A satellite receiver, 48 mm across, 14 mm high and 40 g, must sit level and as high as it can under the plastic lid of a rover's box, carried from the rear wall. Taking the wall's inner face and the line of its two M3 screws as datum, the screws are 30 mm apart and come from outside through 4.76 mm of plastic; a cleat on the lid hangs down to 34.9 mm above that line, and a panel nut on the wall rises to 16 mm below it. The receiver has an M4 thread in the middle of its underside, the rover shakes with up to 3 g, and 25 are needed a year.

At 3 g the receiver pulls with only 1.2 N, so room and access decide the shape. A single-bend angle of 2.28 mm 5052 is enough, laser-cut and folded to a 2.5 mm inside radius.

The shelf's top is 18 mm above the screw line. That puts the receiver's top at 32 mm, 2.9 mm under the cleat. The flange hangs 26 mm down from the shelf's top and ends 8 mm below the screws, clear of the panel nut. It has two 4.2 mm holes for pressed-in M3 nuts, since the screws come from outside.

The hole for the receiver's M4 screw is 31 mm from the wall. The receiver's edge then starts at 7 mm, beyond the bend, which ends at 4.8 mm, so it sits on flat metal. A reach of 56 mm and a width of 50 mm support it all round with 1 mm to spare.

The model, in CadQuery:

```python
"""Receiver bracket.

The origin is on the wall's inner face at the shelf's top, 18 above the screw line; X points away from the wall, Z up.
RECEIVER_Z is the shelf's height in the rover's frame, and cancels out here.
"""

import cadquery as cq

CLEAR = {3: 3.4, 4: 4.5, 5: 5.5, 6.35: 6.8}
CLINCH_M3 = 4.2
PLATE = 2.28
BEND_R = 2.5
RECEIVER_Z, RECEIVER_SCREWS, RECEIVER_BRACKET = 290, 30, (50, 56, 26)  # width, reach, drop


def both(half):
    return -half, half


RECEIVER_HOLES = [(y, RECEIVER_Z - RECEIVER_BRACKET[2] + 8) for y in both(RECEIVER_SCREWS / 2)]

RECEIVER_X = 31

width, reach, drop = RECEIVER_BRACKET
bracket = (
    cq.Workplane("XZ")
    .polyline([(0, 0), (reach, 0), (reach, -PLATE), (PLATE, -PLATE), (PLATE, -drop), (0, -drop)])
    .close()
    .extrude(width / 2, both=True)
    .edges(cq.selectors.NearestToPointSelector((0, 0, 0)))
    .fillet(BEND_R + PLATE)
    .edges(cq.selectors.NearestToPointSelector((PLATE, 0, -PLATE)))
    .fillet(BEND_R)
)
bracket = bracket.faces(">Z").workplane(origin=(RECEIVER_X, 0, 0)).hole(CLEAR[4])
bracket = (
    bracket.faces("<X")
    .workplane(origin=(0, 0, 0))
    .pushPoints([(y, z - RECEIVER_Z) for y, z in RECEIVER_HOLES])
    .hole(CLINCH_M3, PLATE)
)

result = bracket
```
